- Closes the rear of a small actuator and carries its brake.
- Datum: the brake housing's rear face on the shaft's axis, forward positive.
- Housing: 28 mm square outside, with a groove 10.5 mm wide and 0.5 mm deep along the middle of each side, 24 mm bore; M2 threads at (−11.5, −8) and (11.5, 8).
- Two M3 × 40 cap screws at (−10.5, 10.5) and (10.5, −10.5) pass through plate and housing into a frame at 33.5 mm, tapped 6 mm deep.
- Brake yoke: 23.6 mm across, back face at 1.5 mm, with a central pilot 7.95 mm across and 1.2 mm long. Three M2 screws at 9.8 mm radius (0, 120 and 240 degrees) reach 3.4 mm past its back face.
- A screwdriver with a 4 mm shank must reach the shaft from behind.
- No screw head may stand out at the rear.
- Load: brake torque, 0.058 N m. Dry room. 1,500 a year.

Everything here lies on two faces, so I mill the plate from 6061 flat bar in two set-ups and anodise it.

The plate is 27.5 mm square and 5.5 mm thick. Its edge lies 0.25 mm inside the housing's, except across the four grooves, where it stands 0.25 mm proud of their floors. A spigot 23.95 mm across and 1.5 mm high centres it in the housing. The yoke rests on the spigot, its pilot in an 8 mm seat 1.5 mm deep. With the spigot, the metal is 7 mm thick there. That allows 4.5 mm of M2 thread in blind holes, which do not show at the rear.

An M3 head is 3 mm high, so the two corners are notched 3.5 mm deep. The 2 mm left under each head sets the tie screws' reach: 40 − 2 − 33.5 = 4.5 mm of thread in the frame. The notches are open at the corner, so a plain end mill cuts them. The M2 heads sink into counterbores 2.5 mm deep.

A 5 mm hole in the middle admits the screwdriver.

The part in FreeCAD (millimetres):

```python
"""End plate. Its rear face is at z = 0."""

import FreeCAD as App
import Part
from FreeCAD import Vector
from math import cos, radians, sin, sqrt, tan

PITCH = {1.6: 0.35, 2: 0.4, 2.5: 0.45, 3: 0.5, 4: 0.7}
CLEAR = {2: 2.2, 3: 3.3}
POINT = 140  # drill point
LEAD_IN = 0.3
EDGE = 0.2
BOND = 0.05  # off a bonded or loosely piloted seat
SIZE = 28
HALF = SIZE / 2
CORNER_R = 5
MOTOR_BORE = 24
TIE_M = 3
TIE_OFFSET = 10.5
TIE_HOLES = [(-TIE_OFFSET, TIE_OFFSET), (TIE_OFFSET, -TIE_OFFSET)]
END_SIZE, END_T, END_CORNER = 27.5, 5.5, 3
NOTCH_FROM, NOTCH_DEPTH, NOTCH_R = 7, 3.5, 3
END_HOLES = [(-11.5, -8), (11.5, 8)]
END_BORE, END_BORE_DEPTH = 5.5, 2.5
END_SPIGOT = 1.5
DRIVER_HOLE = 5
YOKE_PILOT_D = 8
YOKE_SEAT_L = 1.5
BRAKE_R = 9.8
BRAKE_SCREW_DEPTH = 4.5
BRAKE_SCREW_ANGLES = (0, 120, 240)


def polar(radius, angle):
    return radius * cos(radians(angle)), radius * sin(radians(angle))


def tap_drill(size):
    return size - PITCH[size]


def drill_depth(size, thread_depth):
    """A blind hole leaves one and a half pitches under the tap."""
    return thread_depth + 1.5 * PITCH[size] + 0.05


def drill_tip(diameter):
    return diameter / 2 / tan(radians(POINT / 2))


def turned(profile):
    """The solid of revolution of an outline of (diameter, z)."""
    points = [Vector(d / 2, 0, z) for d, z in profile]
    face = Part.Face(Part.makePolygon(points + points[:1]))
    return face.revolve(Vector(0, 0, 0), Vector(0, 0, 1), 360)


def tapped_hole(size, depth):
    """A blind tapped hole with a countersunk mouth, from z = 0 down."""
    core, floor = tap_drill(size), -drill_depth(size, depth)
    return turned([(0, 0), (size + 2 * EDGE, 0), (size, -EDGE), (size, -depth), (core, -depth), (core, floor), (0, floor - drill_tip(core))])


def through_hole(diameter, length, mouth=EDGE, far_mouth=0):
    """A through hole with countersunk mouths, from z = 0 down."""
    far = [(diameter, far_mouth - length), (diameter + 2 * far_mouth, -length)] if far_mouth else [(diameter, -length)]
    return turned([(0, 0), (diameter + 2 * mouth, 0), (diameter, -mouth), *far, (0, -length)])


def plate_sides(middle, width, height, corner):
    """The four straight sides of a plate, anticlockwise."""
    x, y = width / 2, height / 2
    sides = [[(x, corner - y), (x, y - corner)], [(x - corner, y), (corner - x, y)]]
    return [[Vector(middle + turn * u, turn * v, 0) for u, v in side] for turn in (1, -1) for side in sides]


END_PLATE_SIDES = plate_sides(0, END_SIZE, END_SIZE, END_CORNER)


def section(sides):
    """The sides, joined by shallow arcs across the corners."""
    edges = []
    for side, following in zip(sides, sides[1:] + sides[:1]):
        start, end = side[-1], following[0]
        chord = end - start
        rise = CORNER_R - sqrt(CORNER_R**2 - (chord.Length / 2) ** 2)
        outward = Vector(chord.y, -chord.x, 0).normalize()
        middle = (start + end) * 0.5 + outward * rise
        edges.append(Part.LineSegment(side[0], side[-1]).toShape())
        edges.append(Part.Arc(start, middle, end).toShape())
    return Part.Face(Part.Wire(edges))


top = END_T + END_SPIGOT
outline, driver, brake_hole = section(END_PLATE_SIDES), through_hole(DRIVER_HOLE, top, far_mouth=EDGE), tapped_hole(2, BRAKE_SCREW_DEPTH)
yoke_seat = through_hole(YOKE_PILOT_D, YOKE_SEAT_L, LEAD_IN)

plate = outline.extrude(Vector(0, 0, END_T))
spigot = Part.makeCylinder((MOTOR_BORE - BOND) / 2, END_SPIGOT, Vector(0, 0, END_T))
plate = plate.fuse(spigot).removeSplitter()
plate = plate.makeChamfer(LEAD_IN, [e for e in plate.Edges if e.CenterOfMass.z > top - 0.01])

# Corner notches for the tie screws' heads
reach = (NOTCH_FROM + HALF / 2) / TIE_OFFSET
for x, y in TIE_HOLES:
    notch = Part.makeBox(HALF, HALF, NOTCH_DEPTH, Vector(x * reach - HALF / 2, y * reach - HALF / 2, 0))
    notch = notch.makeFillet(NOTCH_R, [e for e in notch.Edges if abs(e.CenterOfMass.z - NOTCH_DEPTH / 2) < 0.01])
    plate = plate.cut(notch)

for x, y in TIE_HOLES:
    plate = plate.cut(Part.makeCylinder(CLEAR[TIE_M] / 2, END_T, Vector(x, y, 0)))
for x, y in END_HOLES:
    plate = plate.cut(Part.makeCylinder(CLEAR[2] / 2, END_T, Vector(x, y, 0)))
    plate = plate.cut(Part.makeCylinder(END_BORE / 2, END_BORE_DEPTH, Vector(x, y, 0)))

plate = plate.cut(driver.translated(Vector(0, 0, top)))
plate = plate.cut(yoke_seat.translated(Vector(0, 0, top)))
for a in BRAKE_SCREW_ANGLES:
    plate = plate.cut(brake_hole.translated(Vector(*polar(BRAKE_R, a), top)))

result = plate.removeSplitter()
Part.show(result)
```
